- Job: coloured armour over the belly of a toy robot that folds into a car. It should look layered and sharp-edged.
- Datum: x from the middle, z up from the figure's knee axis, y rearward.
- Seat: the black ABS front of the waist, a shallow V at y = -14.5 + 0.33|x|, up to z = 68.8. It reaches 19.5 mm to each side of the middle at z = 42, 17.8 mm at z = 62 and 15.5 mm at the top, with straight edges between. Its wall is 1.5 mm thick.
- Holes in the seat: 2 mm, along y, at (±8, 62) and (0, 49).
- Below it, another plate reaches z = 42.4 at the sides and 39.9 in the middle.
- Folded, the belly faces the floor. At z = 66 the floor is then about 6.5 mm in front of the V's crest.
- A child may pull at an edge with 50 N.
- Needed: 200,000 a year.

A separate plate gives a clean colour edge without paint, and ABS can be cemented to the ABS waist. The back follows the V, so the cement holds it everywhere but at the hollows under the relief. Three 1.9 mm pegs place the plate; by themselves they would carry an even pull of 50 N at 50 / (3 x 2.84 mm²) = 5.9 MPa. A pull at the edge tips the plate about the farther peg, though: at x = 17.8 it puts 50 x 25.8 / 16 = 81 N on the nearer one, or 28 MPa, which leaves little in hand of the 40 MPa or so that ABS bears. So the cement has to hold the edge, not the pegs.

The plate and its wings end at the waist's edge: x = 17.8 at z = 62, narrowing to 15.8 at the plate's top. Side tips that ran on to x = 22.3 at z = 64.6 would fail the 50 N pull, as they would stand 5.4 mm past that edge with nothing behind them. At the root such a tip is 5.6 mm wide and 1.3 mm thick, and 50 N at its end bends it at 50 x 5.1 / (5.6 x 1.3² / 6) = 162 MPa, still over 100 MPa with a wing's ridge counted. It would snap off as a small, sharp piece. Within the waist's edge no part hangs free to be bent.

The base layer is 1.3 mm thick, from z = 43.4 to 67.8, and leaves a gap to the plate below. A shield stands on it to 2.2 mm. Raised wings and a badge on the middle line give the depth.

The badge is the highest point, 3.6 mm proud at its lower end and 3.4 mm at z = 66, so it clears the floor when folded. All relief faces forward and the pegs point straight back, so a plain two-part mould draws it along y. If the badge and the wings were solid, though, they would be up to 3.6 and 2.9 mm thick on a 1.3 mm plate, and their faces would sink as they cool. So the back has hollows under them, which widen to the rear and draw with the pegs. They leave 1.5 to 1.7 mm behind the badge's face and the wings' crests and 1 mm round the pegs, and stop 2 mm short of the plate's edge, so that the cement still holds it there. Beside the upper pegs up to 2.8 mm stays solid, and so do strips about 1 mm wide along the badge's lower and upper edges, up to 3.6 mm deep. A faint sink may still show at these places.

The model, in build123d:

```python
"""Belly plate."""

import math
from build123d import *

RIB_DRAFT = 0.7
PEG = 1.9
RIDGE_Y = -14.5
RIDGE_SLOPE = 0.33


def ridge(x, z, proud=0.0):
    """A point on the V-shaped front of the waist, or so much proud of it."""
    return x, RIDGE_Y + RIDGE_SLOPE * abs(x) - proud, z


BELLY = [(0, 43.4), (5.9, 44.5), (8.5, 50.5), (12.7, 52.2), (15.5, 59), (17.8, 61), (17.8, 62), (15.8, 67.8), (0, 67.5)]  # its sides end at the waist's edge
BELLY_SHIELD = [(0, 46.6), (4.3, 47.3), (6.3, 52.6), (11.3, 54.4), (13, 58.6), (0, 58.6)]
BELLY_BADGE = [(0, 55, 1), (10.4, 63, 1), (10.4, 67, 1), (0, 67, 1), (0, 56.4, 3.6), (0, 66.4, 3.4), (3.6, 66.4, 3.1), (9.6, 63.6, 2), (9.6, 66.5, 2)]
BELLY_WING = [(4, 57.4, 1), (7.5, 55.6, 1), (17, 62, 1), (16, 65.6, 1), (11, 65, 1), (7.4, 58, 2.9), (15, 63.4, 2.3)]
# Hollows in the back, against sinking: they leave 1.5 mm in front, 1 mm round the pegs and 2 mm to the plate's edge
BADGE_HOLLOW = [(0, 57.7, -0.2), (4.9, 61.4, -0.2), (8.4, 65.5, -0.2), (0, 65.5, -0.2), (0, 57.9, 2), (4.7, 61.6, 1.2), (7.9, 65.2, 0.8), (0, 65.2, 1.9)]
WING_HOLLOW = [(8.2, 56.9, -0.2), (6.9, 58.7, -0.2), (15.2, 61.8, -0.2), (13.9, 63.7, -0.2), (7.8, 58.3, 1.3), (13.9, 62.6, 0.8)]
BELLY_PEGS = [(8, 62), (0, 49)]
PLAN = Plane.XY
FRONT = Plane.XZ


def boss(u, v, d, tip, root, plane=PLAN, draft=RIB_DRAFT):
    """A round boss of this size at its tip."""
    at = Plane(plane.from_local_coords((u, v, tip)), z_dir=plane.z_dir * (root - tip))
    length = abs(root - tip)
    return Solid.make_cone(d / 2, d / 2 + length * math.tan(math.radians(draft)), length, at) if draft else Solid.make_cylinder(d / 2, length, at)


def bore(u, v, d, start, end, plane=PLAN):
    return boss(u, v, d, start, end, plane, 0)


def facets(points):
    """A faceted block through these corners."""
    return ConvexPolyhedron(points, mode=Mode.PRIVATE).solid()


def both(*solids):
    return [*solids, *(s.mirror(Plane.YZ) for s in solids)]


def join(*solids):
    add(list(solids))


def cut(*solids):
    add(list(solids), mode=Mode.SUBTRACT)


def layer(outline, low, high):
    """Both halves of a plate that lies on the waist's ridge."""
    return both(Solid.extrude(Face(Wire.make_polygon([ridge(x, z, low) for x, z in outline])), (0, low - high, 0)))


def relief(corners):
    return both(facets([ridge(*corner) for corner in corners]))


def pegs(places):
    return [bore(side * x, z, PEG, -ridge(x, z, -2)[1], -ridge(x, z, 0.6)[1], FRONT) for x, z in places for side in ((1, -1) if x else (1,))]


with BuildPart() as plate:
    join(*layer(BELLY, 0, 1.3))
    join(*layer(BELLY_SHIELD, 1, 2.2))
    join(*relief(BELLY_WING))
    join(*relief(BELLY_BADGE))
    cut(*relief(BADGE_HOLLOW), *relief(WING_HOLLOW))
    join(*pegs(BELLY_PEGS))

result = plate.part
```
